Each lift cylinder of a drilling boom pushes on a 60 mm pin held between two cheeks. Design the inner cheek, the one against the boom.

Datum: the pin's centre, in the cylinder's middle plane. The boom is a steel tube with a flat side wall 76 mm inboard of that plane; the flat part runs from 94 to 226 mm above the pin. The cylinder's ball is 100.6 mm wide and needs 0.3 mm of play each side. A web, from 79 to 104 mm ahead of the pin, joins the cheek to its outer partner and reaches down to 30 mm below the pin. So does a level plate 74 to 99 mm above the pin, from 125 mm ahead to 190 mm behind.

The cylinder pushes mainly along the boom, with up to 344 kN when held; the hole in your cheek takes half. The outer cheek is held only by the web and the level plate, so its half comes through your cheek too, and your weld on the boom bears all 344 kN. Two per rig, 120 a year.

The gap fixes the thickness: 76 less 50.3 for half the ball and 0.3 of play leaves 25.4 mm, a stock plate. I cut the cheek from S355 and weld it flat on the tube's side.

The pin presses with 172 kN / (60 × 25.4) = 113 MPa. A nose of 70 mm radius leaves 40 mm of metal round the hole, so two shear planes carry 172 kN / (2 × 40 × 25.4) = 85 MPa.

The whole push of 344 kN runs along the boom, 94 mm or more below the flat wall and 76 mm outboard of it, and tries to twist the cheek on its weld. So the foot is long: 480 mm, from 260 ahead of the pin to 220 behind. Its top stops at 215 mm, 11 mm short of the tube's rounded corner, where the weld still has a flat wall. The lower front corner reaches out under the web. Outer corners have 20 mm radii, and edges are broken by 0.3 mm.

CAD program (CadQuery, mm):

```python
"""Lift lug. The origin is on the pin's axis, but in a face of the plate: for the left cheek y = 0 is the boom's wall, 76 inboard of the cylinder's middle plane. x runs to the rear, z up, and the plate lies toward -y."""

import math
import cadquery as cq

T25 = 25.4
EDGE_BREAK = 0.3  # chamfer on the cut edges of plates and tubes too large to tumble
EYE_DROP = 160


def nose(before, centre, radius, after):
    """The corner between two others whose rounding lies about centre."""
    a, c, b = cq.Vector(*before), cq.Vector(*centre), cq.Vector(*after)
    side = math.copysign(1, (c - a).cross(b - a).z)
    directions = []
    for end, turn in ((a, -side), (b, side)):
        d = c - end
        angle = math.atan2(d.y, d.x) + turn * math.asin(radius / d.Length)
        directions.append(cq.Vector(math.cos(angle), math.sin(angle)))
    p, q = directions
    apex = a + p * ((b - a).cross(q).z / p.cross(q).z)
    return apex.x, apex.y


top = EYE_DROP + 55
corners = [(-260, top), (-260, 70), (-125, -32), nose((-125, -32), (0, 0), 70, (220, 75)), (220, 75), (220, top)]

result = (
    cq.Workplane("XZ")
    .polyline(corners)
    .close()
    .extrude(T25)
    .edges("|Y and (not <Z)")
    .fillet(20)
    .edges("|Y and <Z")
    .fillet(70)
    .faces("|Y")
    .edges()
    .chamfer(EDGE_BREAK)
    .faces(">Y")
    .workplane(origin=(0, 0, 0))
    .hole(60)
)
```
